This part holds a microswitch over the end of a sliding bumper pin; 400 are needed a year. Measure from the guide block's end face, on its top, above the pin's axis. The pin runs 11 mm below that top. Its head, 16 mm across and 7 mm long, rests against the end face and moves 8 mm outward from it when the bumper is hit. The switch is 19.8 x 10.2 x 6.4 mm with two 2.35 mm holes at a pitch of 9.5 mm, and must sit centrally over the pin. Its roller, of 2.4 mm radius, hangs 6.3 mm beyond the middle of the holes. It switches when the holes are 14.8 mm above the head's top edge and bottoms at 14 mm. Two M4 screws already hold the block, 14.5 mm to one side, 5.5 and 16.5 mm back from the end face. Expect vibration and spray.

Only 0.8 mm lies between switching and bottoming, and a bent bracket on a machined block can't be trusted to hold that. So the switch must be adjustable.

I laser-cut an angle from 1.9 mm 5052 aluminium and bend it once. The foot, 17 mm wide and 36 mm long, lies on the block under its two existing M4 screws, so it needs no fixings of its own. It runs 14 mm past the end face to carry the switch. The upright leg is 17 mm high, and its face lies 3.2 mm off the pin's axis, half the switch's thickness, which centres the switch.

The switch's holes are upright slots, 2.4 mm wide with 1 mm of travel either way, about 14.4 mm above the pin's head. Their middle is 3.6 mm past the end face. That leaves the roller 0.5 mm clear of the resting head.

The model, in OpenSCAD:

```openscad
// Switch bracket. Its y runs outward from the guide block's end face, and its z up from a level 22 under the block's top.

$fn = 96;
eps = 0.01;

T19 = 1.9;
CLEAR_4 = 4.5;
GUIDE_H = 11;
BLOCK_H = 22;
BLOCK_L = 22;
BLOCK_SCREW_X = 14.5;
SWITCH = [19.8, 10.2, 6.4];
SWITCH_PITCH = 9.5;
SWITCH_PRESSED = 14.4;  // the roller over the holes: free at 16.8, it switches at 14.8 and stops at 14; slots set it
SWITCH_SET = 1;

function arc(center, r, from, to, steps = $fn / 4) =
    [for (i = [0:steps]) let (a = from + (to - from) * i / steps) center + r * [cos(a), sin(a)]];

// A sheet bent once: its outer corner at the origin, the foot along +x and the leg along +y.
module angle_section(foot, leg, thick, radius) {
    center = [radius + thick, radius + thick];
    polygon(concat(
        [[0, leg]],
        arc(center, radius + thick, 180, 270),
        [[foot, 0], [foot, thick]],
        arc(center, radius, 270, 180),
        [[thick, leg]]
    ));
}

// The first two hold the switch's bracket as well.
guide_screws = [[-BLOCK_SCREW_X, BLOCK_L - 16.5], [-BLOCK_SCREW_X, BLOCK_L - 5.5]];

PIN_HEAD = [16, 7];  // of a shoulder screw 10, ISO 7379
SWITCH_AT = [SWITCH[2] / 2, 3.6, GUIDE_H + PIN_HEAD[0] / 2 + SWITCH_PRESSED];  // from the block's end face; the roller hangs behind the head
SWITCH_HOLES = [-SWITCH_PITCH / 2, SWITCH_PITCH / 2];

module bracket() {
    difference() {
        translate([-SWITCH[2] / 2, -BLOCK_L, BLOCK_H])
            rotate([90, 0, 180])
                linear_extrude(BLOCK_L + 14)
                    angle_section(17, 17, T19, 2);

        for (p = guide_screws)
            translate([p[0], p[1] - BLOCK_L, BLOCK_H - eps])
                cylinder(d = CLEAR_4, h = T19 + 2 * eps);

        translate(SWITCH_AT)
            for (y = SWITCH_HOLES)
                hull()
                    for (z = [-SWITCH_SET, SWITCH_SET])
                        translate([0, y, z])
                            rotate([0, -90, 0])
                                cylinder(d = 2.4, h = SWITCH[2] + T19 + eps);
    }
}

bracket();
```
